Two of these lie across a tire's tread and hold up a step that a person stands on. Measure everything from the pivot, an M8 bolt between two cheeks 26.0 mm apart.

- Ahead of the pivot, a flat stop 12.7 mm below its axis runs from 17.3 to 42.7 mm. The arm must land on it when level. A wall stands at 42.7 mm, and the nose must swing up past it. A bought plug with a 4 mm head closes the nose.
- Folded, the arm hangs beside a post whose face is 17.3 mm from the pivot axis.
- From behind, a 20.64 mm square leg slides in, its tip between 19 and 109 mm behind the pivot. An 8 mm cross pin locks it at 173 mm. The leg's bend starts at 194 mm when fully in.

The tread pushes up with 667 N, at worst 148 mm behind the pivot; allow twice that. Wet, gritty use. Yearly need: 40,000.

The sliding leg calls for a hollow arm, and the cheeks and stop suit 25.4 mm square tube. A 1.6 mm wall leaves a 22.2 mm bore, so the leg has 1.56 mm of total play for its coating, grit and the tube's weld seam.

The moment at the pivot is 667 x 0.148 = 99 N m. With about 1,050 mm³ of section modulus at the hole, that is 94 MPa, or 188 MPa at twice the load, so S355 has ample margin.

The nose is 36 mm long. With the plug's head it reaches 40 mm, and its corner sweeps 42.0 mm at most, just inside the wall. A long nose also keeps the stop force down: 98.7 / 0.036 = 2.7 kN.

Behind the pivot the tube runs 187 mm, which is 14 mm past the pin and 7 mm short of the leg's bend. It is sawn, then both 8.5 mm holes are drilled through both walls in a jig, and it is powder coated.

The part in CadQuery (millimetres):

```python
"""Arm, drawn along z from the nose's sawn end at z = 0; the pivot's axis crosses it at z = 36, along x."""

import cadquery as cq

TUBE = 25.4
CORNER = 3
ARM_WALL = 1.6  # 16 gauge: the bore has room for its weld seam beside the sliding leg
HOLE = 8.5  # for M8 bolts and 8 mm pins
NOSE, ARM_REACH = 36, 187  # the arm before and behind its bolt
PIN_REACH = 173  # from the bolt to the leg's cross pin
ARM_HOLES = [NOSE, NOSE + PIN_REACH]


def square_tube(size, wall, length):
    bore = size - 2 * wall
    outside = cq.Workplane("XY").rect(size, size).extrude(length).edges("|Z").fillet(CORNER)
    inside = cq.Workplane("XY").rect(bore, bore).extrude(length).edges("|Z").fillet(CORNER - wall)
    return outside.cut(inside)


length = NOSE + ARM_REACH

holes = (
    cq.Workplane("YZ")
    .pushPoints([(0, z) for z in ARM_HOLES])
    .circle(HOLE / 2)
    .extrude(TUBE, both=True)
)

result = square_tube(TUBE, ARM_WALL, length).cut(holes)
```
